Hold camera and lamps, and pan inside a fork. Origin on the pan axis (z); the lens looks along -y; mm.

- Fork slot: 30 high, back wall at y = 58. Pan: 135 degrees each way. A 3 pin at 12 radius, ahead of the axis, stands up to z = -12.7 to stop it.
- Pivots, above and below: M10 x 0.5 studs, inner ends at z = ±9, with 12 pilots reaching in to z = ±12.5, tapered over the last 1. The lower one brings the lead.
- Camera: flange 29 x 17 seated at y = -14, M3 at (x, z) = (-11.5, -5.5) and (11.5, 5.5); barrel 11.7 across. It goes in from behind.
- Lens bezel: M18 x 1, flange 24 across seated at y = -33, with an O-ring.
- Two lamp cups, 21 across and 6 deep, centred at x = ±22.5, y = -26.5, splayed 22 degrees.
- Rear lid with M2 at x = ±22.5, z = ±11.
- 1.2 bar inside; 1.9 kN on the bezel in a collision. 100 a year.

One block must hold the lens, lamps and pivots in line, so I turn and mill it from 6061 and anodise it.

The front is a dome of 37 mm radius, cut to a slab 29.4 mm high, which leaves 0.3 mm above and below in the slot. Behind the axis it narrows to 50 mm.

A pocket of 34 x 18 mm runs from the back at y = 14 to the camera's seat at y = -14. The camera and its screws go in that way, the lead's plug is reached there, and a face groove round the mouth seals the lid. The pocket leaves 5.7 mm of wall for each pivot: a 12 mm pilot 2.2 mm deep, then 3.5 mm of thread. In a collision each pilot takes 950 N on the 0.9 mm that bears fully, about 88 MPa.

Each lamp has its own recess, with a 3 mm hole from its floor to the pocket for the wires. Underneath, a groove 3.6 mm wide and 2.3 mm deep runs through 270 degrees, and its ends meet the stop pin.

The model, in FreeCAD:

```python
"""Lens carrier."""

import math
import FreeCAD as App
import Part
from FreeCAD import Vector

PITCH = {1.6: 0.35, 2: 0.4, 3: 0.5, 4: 0.7, 5: 0.8, 6: 1, 8: 1.25, 10: 1.5}
SLIP = 0.05
LEAD = 0.4
SLIDE = 0.01
FINE_GROOVE_W = 1.6
FINE_GROOVE_DEEP = 0.9
HEAD_R = 37
FINE_THREAD = (2, 4.6)
TRUNNION_D = 12
TRUNNION_THREAD = (10, 0.5)
TRUNNION_SUNK = 2.2
PAN_TRAVEL = 135
STOP_R = 12
STOP_GROOVE = (3.6, 2.3)
CARRIER_Z = 14.7
CARRIER_BOSS = 25
CARRIER_SHOULDER = 2
CARRIER_CHAMFER = 1.5
CARRIER_BACK = 14
CARRIER_POCKET, CARRIER_FLOOR, CARRIER_SEAL = (-17, 17, -9, 9, 3.5), -14, 2.5
BACK_SCREWS = [(x, z) for x in (-22.5, 22.5) for z in (-11, 11)]
BEZEL_D = 24
BEZEL_SEAT = -33
BEZEL_THREAD = 18
BEZEL_TAIL = 8
MODULE_SCREWS = [(-11.5, -5.5), (11.5, 5.5)]
MODULE_THREAD = (3, 5.5)
LAMP_D = 21
LAMP_L = 6
LAMP_AT = (22.5, -26.5)
LAMP_SPLAY = 22


def rounded(box, depth, grow=0):
    """A rounded rectangle (x0, x1, z0, z1, radius), carried forward from the carrier's back."""
    x0, x1, z0, z1 = box[0] - grow, box[1] + grow, box[2] - grow, box[3] + grow
    block = Part.makeBox(x1 - x0, depth, z1 - z0, Vector(x0, CARRIER_BACK - depth, z0))
    corners = [e for e in block.Edges if abs(e.Vertexes[0].Y - e.Vertexes[1].Y) > 1e-6]
    return block.makeFillet(box[4] + grow, corners)


def band(box, grow, width, depth):
    """A seal groove round a rounded rectangle."""
    return rounded(box, depth, grow + width / 2).cut(rounded(box, depth, grow - width / 2))


def hole(point, normal, d, depth):
    return Part.makeCylinder(d / 2, depth, point, normal * -1)


def lead_in(point, normal, d):
    """The chamfer at the mouth of a shallow hole."""
    return Part.makeCone(d / 2 + LEAD, d / 2 - LEAD, 2 * LEAD, point, normal * -1)


def tapped(point, normal, d, depth):
    """A blind coarse thread, drilled two pitches deeper."""
    return [hole(point, normal, d, depth), hole(point, normal, d - PITCH[d], depth + 2 * PITCH[d])]


LAMPS = [(Vector(side * LAMP_AT[0], LAMP_AT[1], 0),
          Vector(side * math.sin(math.radians(LAMP_SPLAY)), -math.cos(math.radians(LAMP_SPLAY)), 0)) for side in (1, -1)]
LAMP_WIRE, LAMP_WAY = 3, 17  # a lamp's wire hole and its depth
CARRIER_OUTLINE = (-CARRIER_BOSS, CARRIER_BOSS, -CARRIER_Z, CARRIER_Z, 2)


def carrier_blank():
    """Half the section of the lens carrier as turned: a dome with the bezel's seat and thread."""
    seat, port, tapped_to = BEZEL_D / 2 + SLIP, BEZEL_THREAD / 2 + 0.15, BEZEL_SEAT + BEZEL_TAIL + 2
    rim = Vector(seat, -math.sqrt(HEAD_R**2 - seat**2), 0)
    bore = Part.makePolygon([
        Vector(0, CARRIER_SHOULDER, 0),
        Vector(0, CARRIER_FLOOR, 0),
        Vector(BEZEL_THREAD / 2 - 0.5, CARRIER_FLOOR, 0),
        Vector(BEZEL_THREAD / 2 - 0.5, tapped_to, 0),
        Vector(BEZEL_THREAD / 2, tapped_to, 0),
        Vector(BEZEL_THREAD / 2, BEZEL_SEAT + 2, 0),
        Vector(port, BEZEL_SEAT + 2, 0),
        Vector(port, BEZEL_SEAT + LEAD, 0),
        Vector(port + LEAD, BEZEL_SEAT, 0),
        Vector(seat, BEZEL_SEAT, 0),
        rim,
    ])
    middle = Vector(HEAD_R * math.sqrt(0.5), -HEAD_R * math.sqrt(0.5), 0)
    dome = Part.Arc(rim, middle, Vector(HEAD_R, 0, 0)).toShape()
    shoulder = Part.makePolygon([
        Vector(HEAD_R, 0, 0),
        Vector(HEAD_R, CARRIER_SHOULDER - CARRIER_CHAMFER, 0),
        Vector(HEAD_R - CARRIER_CHAMFER, CARRIER_SHOULDER, 0),
        Vector(0, CARRIER_SHOULDER, 0),
    ])
    return Part.Face(Part.Wire(bore.Edges + [dome] + shoulder.Edges))


def stop_groove():
    def polar(r, angle):
        return Vector(r * math.cos(math.radians(angle)), r * math.sin(math.radians(angle)), 0)

    half = STOP_GROOVE[0] / 2
    inner, outer = STOP_R - half, STOP_R + half
    start, end = -90 - PAN_TRAVEL, -90 + PAN_TRAVEL
    edges = [
        Part.Arc(polar(outer, start), polar(outer, -90), polar(outer, end)).toShape(),
        Part.Arc(polar(outer, end), polar(STOP_R, end) + polar(half, end + 90), polar(inner, end)).toShape(),
        Part.Arc(polar(inner, end), polar(inner, -90), polar(inner, start)).toShape(),
        Part.Arc(polar(inner, start), polar(STOP_R, start) + polar(half, start - 90), polar(outer, start)).toShape(),
    ]
    groove = Part.Face(Part.Wire(edges)).extrude(Vector(0, 0, STOP_GROOVE[1]))
    return groove.translated(Vector(0, 0, -CARRIER_Z))


carrier = carrier_blank().revolve(Vector(0, 0, 0), Vector(0, 1, 0), 360)
carrier = carrier.common(Part.makeBox(3 * HEAD_R, 3 * HEAD_R, 2 * CARRIER_Z, Vector(-1.5 * HEAD_R, -1.5 * HEAD_R, -CARRIER_Z)))
carrier = carrier.fuse(rounded(CARRIER_OUTLINE, CARRIER_BACK - CARRIER_SHOULDER)).removeSplitter()

cuts = [
    rounded(CARRIER_POCKET, CARRIER_BACK - CARRIER_FLOOR),
    band(CARRIER_POCKET, CARRIER_SEAL, FINE_GROOVE_W, FINE_GROOVE_DEEP),
]
for x, z in BACK_SCREWS:
    cuts += tapped(Vector(x, CARRIER_BACK, z), Vector(0, 1, 0), *FINE_THREAD)
for side in (1, -1):
    point, normal = Vector(0, 0, side * CARRIER_Z), Vector(0, 0, side)
    cuts.append(hole(point, normal, TRUNNION_THREAD[0], CARRIER_Z))
    cuts.append(hole(point, normal, TRUNNION_D + SLIDE, TRUNNION_SUNK))
    cuts.append(lead_in(point, normal, TRUNNION_D - 0.2))
for x, z in MODULE_SCREWS:
    cuts += tapped(Vector(x, CARRIER_FLOOR, z), Vector(0, 1, 0), *MODULE_THREAD)
cuts.append(stop_groove())
for point, normal in LAMPS:
    cuts.append(hole(point, normal, LAMP_WIRE, LAMP_WAY))
    cuts.append(hole(point + normal * 10, normal, LAMP_D + 2 * SLIP, 10 + LAMP_L))

for tool in cuts:
    carrier = carrier.cut(tool)

result = carrier.removeSplitter()
Part.show(result)
```
